- Three-inch (76.2 mm) propeller for a racing quadcopter, turning anticlockwise seen from above.
- Gives 3.3 N of upward thrust in bursts, near 35,000 rpm; the motor's unloaded ceiling is 54,000 rpm, on a full pack.
- Sits on a flat seat of 9.6 mm diameter. A 5 mm stud rises 13.5 mm from the seat: plain for 3.8 mm, with M5 thread from 5.3 mm up.
- Clamped from above by a lock nut 7 mm high with a 10.8 mm flange. The nut's locking ring is its top 1.6 mm, and must not stand above the stud's end.
- Hits grass, gates and ground; pilots replace it often.
- 10,000 a year. The maker's presses can't fill polycarbonate in blade-thin sections.

A propeller that is broken and replaced this often has to be cheap and tough, so it is one moulding. Polycarbonate won't fill these blades on the maker's presses; PA6 does, and bends before it snaps.

Three blades put more area into the fixed disc than two. Measured upright, they thin from 1.9 mm at the hub to 0.7 at the tip, with a round nose and a 0.35 mm trailing edge; square to the blade, the root is about 1.6 mm thick. At 54,000 rpm a blade of about 0.35 g, centred at 18.5 mm, pulls about 207 N. Over a root of some 11 mm² that is about 19 MPa, modest for nylon. Flexing under thrust is to be tested.

The hub is 6.5 mm high: with the 7 mm nut it uses the stud's full 13.5 mm, so the locking ring grips. The bore is 5.1 mm at the top and opens to 5.24 at the seat, for draft.

CAD program (build123d, mm):

```python
"""Propeller CCW."""

import functools
import math
from build123d import *

PROP_D, BLADES, HUB_D, HUB_H, HUB_BORE = 76.2, 3, 10.5, 6.5, 5.1
CAMBER, BLADE_EDGE = 0.04, 0.35  # of the chord; thickness of the trailing edge
BLADE = [(3.6, 3.1, 5.3, -3.1, 0.9, 2), (8, 4.6, 5.8, -4.7, 0.6, 1.8), (14, 5.6, 5.9, -5, 0.5, 1.5), (21, 5.7, 5.9, -4.6, 0.5, 1.25),
         (28, 5, 5.4, -4, 1.2, 1.05), (33, 4.1, 4.9, -3.6, 1.9, 0.9), (36.2, 3.1, 4.5, -3.1, 2.3, 0.8), (PROP_D / 2 - 0.1, 1.7, 4.1, -1.9, 2.8, 0.7)]
UP = (Align.CENTER, Align.CENTER, Align.MIN)


def sin(degrees):
    return math.sin(math.radians(degrees))


def tan(degrees):
    return math.tan(math.radians(degrees))


def blade_point(row, hand, f, side=0):
    """At f of the chord from the trailing edge, on a blade's back (side 1), face (-1) or camber line (0). The nose is round, and the blade thickest a third behind it."""
    r, y1, z1, y0, z0, thick = row
    camber = 4 * CAMBER * (y1 - y0) * f * (1 - f)
    half = side and ((thick - BLADE_EDGE / 3) * 2.6 * f * math.sqrt(1 - f) + BLADE_EDGE * (1 - f)) / 2
    return r, hand * (y0 + (y1 - y0) * f), z0 + (z1 - z0) * f + camber + side * half


def blade_section(row, hand):
    angles = range(0, 181, 15)
    aerofoil = Edge.make_spline([blade_point(row, hand, sin(angle), 1 if angle < 90 else -1) for angle in angles], parameters=list(angles))
    return Face(Wire([aerofoil, Edge.make_line(aerofoil @ 1, aerofoil @ 0)]))


@functools.cache
def propeller(hand):
    with BuildPart() as blade:
        loft([blade_section(row, hand) for row in BLADE])
    with BuildPart() as prop:
        Cone(HUB_D / 2, HUB_D / 2 - HUB_H * tan(0.6), HUB_H, align=UP)
        with PolarLocations(0, BLADES):
            add(blade.part)
        Cone(HUB_BORE / 2 + HUB_H * tan(0.6), HUB_BORE / 2, HUB_H, align=UP, mode=Mode.SUBTRACT)
    return prop.part


result = propeller(1)
```
